This part carries the horizontal shaft of the hand crank that raises a drilling machine's head through bevel gears inside the column; 300 are needed a year. Measured outward from the lifting screw's axis, the 17 mm shaft runs from the pinion's back at 56 mm to the crank's hub at 178 mm, with 0.4 mm of end play; the column has a flat pad about 89 mm square at 133.5 mm, with four M6 threads on a 90 mm circle, one toward each corner, and a 76 mm opening through which the pinion, 40 mm across, goes in with the shaft, and inside the column a radius of 38 mm is free round the shaft. The hand pushes with 50 N at 96 mm radius, about 250 mm out, the pinion's teeth push back with 313 N at 31 mm, and chips and cutting oil reach the outside.

The pinion should have its bearing close behind it. A boss therefore reaches 77 mm inward from the pad and holds a bush centred at 66 mm, so the teeth overhang by 35 mm. A bush level with the pad would leave more than 90. The second bush sits at the outer end, 102 mm from the first. The teeth load the inner one with 313 x 137 / 102 = 420 N, or 420 / (17 x 20) = 1.2 MPa.

Both bosses and the flange are one iron casting, because 300 a year pay for a pattern and one 22 mm bore then lines up both bushes. The finished length is 121.6 mm, which gives the end play.

A spigot of 75.96 mm centres the bracket in the opening. The flange is 86 mm square and 10 mm thick, with holes for four M6 screws. An 8 mm hole on top takes an oiler between the bushes.

The part in CadQuery (millimetres):

```python
"""Crank bracket.

z runs outward along the shaft from the lifting screw's axis; -y is up.
"""

import math
import cadquery as cq

RUN = 0.04  # comes off the spigot, so that it slides into the opening
END_PLAY = 0.2
CLEAR = {4: 4.5, 5: 5.5, 6: 6.6, 8: 9, 10: 11, 12: 13.5, 16: 17.5}  # clearance holes
DRAFT = 1
CAST_RADIUS = 5
SMALL_STOCK = 3
BUSH = (17, 22, 20)
COLUMN_HALF = 131.5
BEVEL_PINION_BACK = 56
CRANK_Y = 178
CRANK_OPENING = 76
CRANK_CIRCLE = 90
CRANK_SEAT, CRANK_FLANGE, CRANK_BOSS = COLUMN_HALF + 2, (43, 10), 38
SLOPE = math.tan(math.radians(DRAFT))

half, thick = CRANK_FLANGE
back = CRANK_SEAT - SMALL_STOCK
front = CRANK_SEAT + thick
shoulder = CRANK_SEAT - 8
bottom, top = BEVEL_PINION_BACK + END_PLAY, CRANK_Y - END_PLAY
r = CRANK_BOSS / 2
spigot = (CRANK_OPENING - RUN) / 2

# The flange is drafted from its cast back, then faced at the seat
flange = (
    cq.Workplane("XY", origin=(0, 0, back))
    .sketch()
    .rect(2 * half, 2 * half)
    .vertices()
    .fillet(10)
    .finalize()
    .extrude(2 * thick, taper=DRAFT)
    .intersect(
        cq.Workplane("XY", origin=(0, 0, CRANK_SEAT))
        .box(3 * half, 3 * half, thick, centered=(True, True, False))
    )
    .faces(">Z")
    .edges()
    .fillet(2)
)

# Drafted bosses on both sides, with the turned spigot between them
core = (
    cq.Workplane("XZ")
    .polyline(
        [
            (0, bottom),
            (r - SLOPE * (shoulder - bottom), bottom),
            (r, shoulder),
            (spigot, shoulder),
            (spigot, CRANK_SEAT),
            (r, CRANK_SEAT),
            (r, front),
            (r - SLOPE * (top - front), top),
            (0, top),
        ]
    )
    .close()
    .revolve(360, (0, 0, 0), (0, 1, 0))
)


def foot(z):
    """Selects the circle at the foot of a boss."""
    return cq.selectors.BoxSelector((-r - 1, -r - 1, z - 0.5), (r + 1, r + 1, z + 0.5), boundingbox=True)


bracket = (
    flange.union(core)
    .edges(foot(front))
    .fillet(3)
    .edges(foot(shoulder))
    .fillet(CAST_RADIUS)
)

bush_bore = cq.Workplane("XY").circle(BUSH[1] / 2).extrude(CRANK_Y)
screw_holes = (
    cq.Workplane("XY", origin=(0, 0, CRANK_SEAT - 1))
    .polarArray(CRANK_CIRCLE / 2, 45, 360, 4)
    .circle(CLEAR[6] / 2)
    .extrude(thick + 2)
)
oiler_hole = cq.Workplane("XZ", origin=(0, 0, 152)).circle(8 / 2).extrude(r + 1)

result = bracket.cut(bush_bore).cut(screw_holes).cut(oiler_hole)
```
